Last gear and shaft of a wheel drive in a window cleaning robot.

- Datum: own axis; z from the glass, in mm.
- Driven by an acetal pinion: 10 teeth, module 0.95, 20°, profile shift +0.3, z 26 to 34, axis 30 away. Reduction 5.3.
- Turns in two ball bearings: 10 x 19 x 5 at z 20 to 25, and 4 x 9 x 4 at z 37.5 to 41.5.
- Carries a wheel that is put on from below: square socket, 8 wide, z 9.2 to 17, clamped by an M3 screw. The shaft must pass the larger bearing from above.
- A steel plate stands 26.5 from the axis; a worm passes over the gear at z = 34.5.
- 1.6 N m in use, 2.0 at the peak, reversing; 41 N along the axis; 25 rpm, 500 hours, greased, in damp air.
- Yearly need: 120,000.

A reduction of 5.3 on 10 teeth means 53 teeth. At the peak they carry 2.0 / 0.0252 = 79 N, first one way and then the other. I mould gear, shaft and lug in one piece of PA6, which is tough and runs well against acetal.

The roots are rounded to 0.55 mm, because reversed bending starts cracks there. Nylon grows as it takes up water, so the gear is moulded 0.16 under its radius; its tips then pass the steel plate by 0.74 mm dry and 0.58 damp.

The toothed rim is 7.6 wide. Between rim and shaft the body is cored from both faces to a 2.4 mm web with six ribs, which keeps the walls even and the gear round.

A shoulder at z = 25 bears on the lower bearing and another on the upper one, so axial load is taken both ways. The lug is 8 mm square with its corners cut to 9.8, which lets it through the 10 mm bore. An M3 insert is melted into its end, since the screw will be undone.

The part in build123d (millimetres):

```python
"""Output gear."""

import functools
import math
from build123d import *

DRAFT = 1.0
RIB_DRAFT = 0.6
LEAD_IN = 0.4
SPUR_M, PINION_TEETH, GEAR_TEETH, SPUR_SHIFT = 0.95, 10, 53, 0.3  # module of DIN 780
SPUR_DEDENDUM, SPUR_FILLET = 1.2, 0.55  # the moulded teeth have fully rounded roots; the dedendum counts in modules
BACKLASH = 0.14
GEAR_SWELL = 0.16  # the nylon gear is moulded this much under its radius, and grows to size as it takes up water
PIN_Y = -30
GEAR_SHIFT = (-PIN_Y - GEAR_SWELL) / SPUR_M - (PINION_TEETH + GEAR_TEETH) / 2 - SPUR_SHIFT
GEAR_Z = 26
GEAR_TOP_Z = 33.6
LUG, LUG_Z, LUG_TOP_Z, LUG_INSERT_L = 8, 9.2, 18, 5.7
MAIN_BEARING, MAIN_BEARING_Z = (10, 19, 5), 20  # 6800
TOP_BEARING, TOP_BEARING_Z = (4, 9, 4), 37.5  # 684
SEAT_LAND = 2.8  # the straight length of a moulded journal or seat


def lean(high, angle=DRAFT):
    return abs(high) * math.tan(math.radians(angle))


def polar(r, angle):
    return r * math.cos(math.radians(angle)), r * math.sin(math.radians(angle))


def spun(*profile):
    """A profile of (radius, z) corners revolved about z; a third number rounds that corner."""
    with BuildPart() as solid:
        with BuildSketch(Plane.XZ) as section:
            Polygon(*[p[:2] for p in profile], align=None)
            for r, z, radius in (p for p in profile if len(p) == 3):
                fillet(section.vertices().sort_by_distance((r, z, 0))[0], radius)
        revolve(axis=Axis.Z)
    return solid.part


def peg(d, root, tip, draft=RIB_DRAFT):
    """A drafted boss or core pin, d across at its tip."""
    return spun((0, root), (d / 2 + lean(tip - root, draft), root), (d / 2, tip), (0, tip))


def bore(d, mouth, end, lead=LEAD_IN):
    """A straight hole with a lead-in at its mouth."""
    return spun((0, mouth), (d / 2 + lead, mouth), (d / 2, mouth + math.copysign(lead, end - mouth)), (d / 2, end), (0, end))


def toothed(module, teeth, shift=0.0, turn=0.0, dedendum=1.25, root_fillet=0.0):
    """Outline of 20 degree involute teeth, the first one on the x axis before it is turned."""
    pitch_r, pressure = module * teeth / 2, math.radians(20)
    base_r, tip_r, root_r = pitch_r * math.cos(pressure), pitch_r + module * (1 + shift), pitch_r - module * (dedendum - shift)
    involute = lambda a: math.tan(a) - a
    at_pitch = (module * (math.pi / 2 + 2 * shift * math.tan(pressure)) - BACKLASH / 2) / (2 * pitch_r)
    half = lambda r: math.degrees(at_pitch + involute(pressure) - involute(math.acos(min(1, base_r / r))))
    radii = [root_r + (tip_r - root_r) * k / 5 for k in range(6)]
    flanks = []
    for middle in (turn + k * 360 / teeth for k in range(teeth)):
        rising, falling = ([polar(r, middle + side * half(r)) for r in radii] for side in (-1, 1))
        flanks += [Edge.make_spline(rising), Edge.make_line(rising[-1], falling[-1]), Edge.make_spline(falling[::-1]),
                   Edge.make_line(falling[0], polar(root_r, middle + 360 / teeth - half(root_r)))]
    outline = Face(Wire(flanks))
    roots = [v for v in outline.vertices() if math.hypot(v.X, v.Y) < root_r + 0.01]
    return outline.fillet_2d(root_fillet, roots) if root_fillet else outline


def lug_outline(more=0.0):
    with BuildSketch() as outline:
        Rectangle(LUG + 2 * more, LUG + 2 * more)
        Circle(MAIN_BEARING[0] / 2 - 0.1 + more, mode=Mode.INTERSECT)
    return outline.sketch


@functools.cache
def make_output_gear():
    rim_r, middle, shaft_r = SPUR_M * GEAR_TEETH / 2 - GEAR_SWELL - 3.9, (GEAR_Z + GEAR_TOP_Z) / 2, MAIN_BEARING[0] / 2 + 0.01
    shoulder_z, journal_r, journal_z = MAIN_BEARING_Z + MAIN_BEARING[2], TOP_BEARING[0] / 2 + 0.015, TOP_BEARING_Z + TOP_BEARING[2]
    with BuildPart() as gear:
        with BuildSketch(Plane.XY.offset(GEAR_Z)):
            add(toothed(SPUR_M, GEAR_TEETH, GEAR_SHIFT, dedendum=SPUR_DEDENDUM, root_fillet=SPUR_FILLET))
        extrude(amount=GEAR_TOP_Z - GEAR_Z)
        for face, web in ((GEAR_Z, middle - 1.2), (GEAR_TOP_Z, middle + 1.2)):  # cored from both sides between six ribs
            with BuildSketch(Plane.XY.offset(face)):
                Circle(rim_r)
                Circle(shaft_r + 0.6, mode=Mode.SUBTRACT)
                with PolarLocations(0, 3, angular_range=180):
                    Rectangle(2 * rim_r + 2, 1.4, mode=Mode.SUBTRACT)
            extrude(amount=web - face, taper=2, mode=Mode.SUBTRACT)
        add(spun((0, LUG_TOP_Z), (shaft_r - 0.3, LUG_TOP_Z), (shaft_r - 0.05, MAIN_BEARING_Z), (shaft_r, shoulder_z - SEAT_LAND), (shaft_r, shoulder_z), (shaft_r + 0.5, shoulder_z), (shaft_r + 0.6, GEAR_Z), (0, GEAR_Z)))
        add(spun((0, GEAR_TOP_Z), (4.1, GEAR_TOP_Z), (4, TOP_BEARING_Z - 0.6), (2.85, TOP_BEARING_Z - 0.6), (2.75, TOP_BEARING_Z - 0.1), (journal_r, TOP_BEARING_Z - 0.1),
                 (journal_r, TOP_BEARING_Z + SEAT_LAND), (journal_r - 0.05, journal_z - LEAD_IN), (journal_r - LEAD_IN, journal_z), (0, journal_z)))
        for z, more in ((LUG_Z, -LEAD_IN), (LUG_Z + LEAD_IN, -0.08), (LUG_TOP_Z, 0)):
            with BuildSketch(Plane.XY.offset(z)):
                add(lug_outline(more))
        loft(ruled=True)
        add(bore(3.91, LUG_Z, LUG_Z + LUG_INSERT_L, 0.1), mode=Mode.SUBTRACT)  # the knurl of an M3 heat-set insert is melted into this hole
        add(peg(3.2, LUG_Z + LUG_INSERT_L, TOP_BEARING_Z - 2.5), mode=Mode.SUBTRACT)
    return gear.part


result = make_output_gear()
```
